- Keeps tape reels upright, side by side, in the open bin of a feeder trolley. Users move it as reels of other widths come in.
- Datum: y = 0 under the centre of a 330 mm reel, toward the rear positive; z = 0 on the bin's floor.
- Reels stand on two cross rods of 16 mm, at y ±99 and z 27. Reels of 180 mm stand on the floor between them.
- Narrowest place: 12.5 mm from divider to divider, for a reel 10.4 mm wide.
- The floor has slots 1.5 mm wide, at y −150.5 to −124.5 and −15.5 to 15.5.
- The rear wall, at y 171.5 to 173, has a slot that is open at the top and ends at z 238.
- Load: the push of a leaning reel, under 5 N.
- 5,000 a year; fitted without tools.

A reel of 10.4 mm in a 12.5 mm place leaves 2.1 mm for divider and play together. Sheet of 1 mm takes half of that. Aluminium keeps each piece near 190 g and doesn't rust where paint would rub off. It is laser-cut flat, with no bends to widen it.

It drops in from above and is held at three points. Two tabs pass through the floor's slots, and a hook at the upper rear enters the wall's slot. That stops it tipping sideways without a screw.

The rods are already in place, so two notches, 17 mm wide and open at the bottom, straddle them.

The sheet starts at the floor, where small reels stand, and rises to 256 mm at the rear. Its front slopes down to about 100 mm, which leaves reels of 330 mm free to grasp: they stand out about 100 mm past the slope. Reels of 180 mm stay 29 mm inside it. To take hold of one, the user first takes out any 330 mm reel next to it, which would leave no room for fingers, and then lifts out the dividers beside it.

The part in CadQuery (millimetres):

```python
"""Reel divider. The brief's datum, under the reel's centre and on the bin's floor, is at y -825, z 179.5 here."""

import math
import cadquery as cq

SKIN_T = 1.5
CROSS_BAR_Z = 458
BIN_Z, BIN_Y, BIN_TOPS = 178, (-992, -652), (290, 480)
DIVIDER_T = 1
DIVIDER_TABS = ((-975, -950), (-840, -810))
BIN_BACK_Z = CROSS_BAR_Z - 20
REEL_D = 330
REEL_AT = (-825, 348)
REEL_ROD_D = 16
REEL_ROD_ANGLE = 35
REEL_ROD_R = (REEL_D + REEL_ROD_D) / 2
REEL_RODS = [
    (REEL_AT[0] + REEL_ROD_R * math.cos(math.radians(a - 90)), REEL_AT[1] + REEL_ROD_R * math.sin(math.radians(a - 90)))
    for a in (-REEL_ROD_ANGLE, REEL_ROD_ANGLE)
]


def make_reel_divider():
    """Keeps the reels upright, and the small ones too, which run on the floor between the rods. It drops into three slots of the bin."""
    floor, front, back, gap = BIN_Z + SKIN_T, BIN_Y[0] + 7, BIN_Y[1] - SKIN_T - 0.5, REEL_ROD_D + 1
    top, front_top = BIN_BACK_Z - 2, BIN_TOPS[0] - 10
    divider = (
        cq.Workplane("YZ")
        .polyline([
            (front, floor), (back - 4, floor), (back, floor + 4), (back, BIN_BACK_Z - 19.5),
            (back + 7, BIN_BACK_Z - 19.5), (back + 7, top), (REEL_AT[0], top), (front, front_top),
        ])
        .close()
        .extrude(DIVIDER_T / 2, both=True)
    )
    for y, z, radius in ((back + 7, top, 3), (REEL_AT[0], top, 40), (front, front_top, 20)):
        divider = divider.edges("|X").edges(cq.selectors.NearestToPointSelector((0, y, z))).fillet(radius)
    for y0, y1 in DIVIDER_TABS:
        tab = cq.Workplane("XY").box(DIVIDER_T, y1 - y0, floor - (BIN_Z - 3), centered=(True, False, False))
        divider = divider.union(tab.translate((0, y0, BIN_Z - 3)))
    rod_slots = (
        cq.Workplane("YZ")
        .pushPoints([(y, z - 30) for y, z in REEL_RODS])
        .slot2D(60 + gap, gap, 90)
        .extrude(DIVIDER_T, both=True)
    )
    return divider.cut(rod_slots)


result = make_reel_divider()
```
